Polymer film 270 wide runs over idle rollers that stand out from a wall, so that film can be threaded from the free end. This is the fixed axle inside one roller. Datum: middle of the film, z along the axis toward the free end, in mm.

- Wall: face at z −260, 20 thick, with a Ø20 recess 6 deep and a clearance hole for one M12 screw from behind.
- Roller: 290 long, with a 6005 bearing (25 × 47 × 12) flush in each end.
- A Ø31 washer with an M8 screw holds the bearings on. Leave them 0.1 of end play.
- Load: 300 N across the axis at mid-film, from film tension on both sides of the roller.
- The free end may bend by 1 at most.
- Clean air, no lubrication, wiped with isopropanol.
- 30 a year.

The axle is a cantilever, so it is thickest at the wall: Ø34 as far as the roller, then a Ø31 shoulder for the inner bearing. A Ø20 pilot, 5 long, centres it in the wall, and an M12 thread pulls its broad face tight.

Stainless 303 needs no coating and turns cleanly. Only the two bearing seats are ground, to between 24.980 and 24.990, each about 13 long. Between them the shaft drops to 24.6, so the inner bearing fits closely only on the two seats.

The tip stands 0.1 beyond the roller's end. The washer clamps on the tip, held by an M8 thread 22 deep, and so leaves the bearings a gap of 0.1. To use it, both inner rings must slide on their seats. Their bores measure 24.990 to 25.000, so seats of 25.006 would grip them by 0.006 to 0.016; the seats chosen leave them 0 to 0.020 of play. The inner rings stand still under a steady load, and need no grip.

Each bearing takes 150 N. At the inner shoulder that makes 43.5 N m, or 28 MPa in the Ø25 section. The free end bends by about 0.5: 0.33 in the thin length and the rest from the root.

The model, in CadQuery:

```python
"""Roller axle."""

import cadquery as cq

PLATEN = (520, 460, 90)
WEB_X = -PLATEN[0] / 2
ROLLER_L = 290
ROLLER_FLOAT = 0.1
ROLLER_BEARING = (25, 47, 12)  # 6005
SHOULDER_D = 31
RELIEF_D = 24.6
AXLE_ROOT_D = 34
AXLE_PILOT = (20, 5)
AXLE_THREAD = (8, 22)
SEAT_PLAY = 0.015  # under size, the middle of 24.980 to 24.990: the inner rings slide
SLIP = 0.03


def axle_outline():
    """From the rear shoulder to the tip. The end washer seats on that, 0.1 clear of the outer bearing."""
    seat, width = (ROLLER_BEARING[0] - SEAT_PLAY) / 2, ROLLER_BEARING[2]
    return [
        (SHOULDER_D / 2, -end),
        (seat, -end),
        (seat, width + 1 - end),
        (RELIEF_D / 2, width + 3 - end),
        (RELIEF_D / 2, end - width - 3),
        (seat, end - width - 1),
        (seat, tip - 1),
        (seat - 0.5, tip),
        (0, tip),
    ]


root = WEB_X

end, tip = ROLLER_L / 2, ROLLER_L / 2 + ROLLER_FLOAT
pilot, foot = (AXLE_PILOT[0] - SLIP) / 2, root - AXLE_PILOT[1]

axle = (
    cq.Workplane("XZ")
    .polyline([
        (0, foot),
        (pilot - 0.5, foot),
        (pilot, foot + 1),
        (pilot, root),
        (AXLE_ROOT_D / 2, root),
        (AXLE_ROOT_D / 2, -end - 4),
        (SHOULDER_D / 2, -end - 2),
        *axle_outline(),
    ])
    .close()
    .revolve(360, (0, 0), (0, 1))
)
axle = axle.cut(cq.Workplane("XY", origin=(0, 0, foot)).circle(12 / 2).extrude(root + 30 - foot))
axle = axle.cut(cq.Workplane("XY", origin=(0, 0, tip)).circle(AXLE_THREAD[0] / 2).extrude(-AXLE_THREAD[1]))

result = axle
```
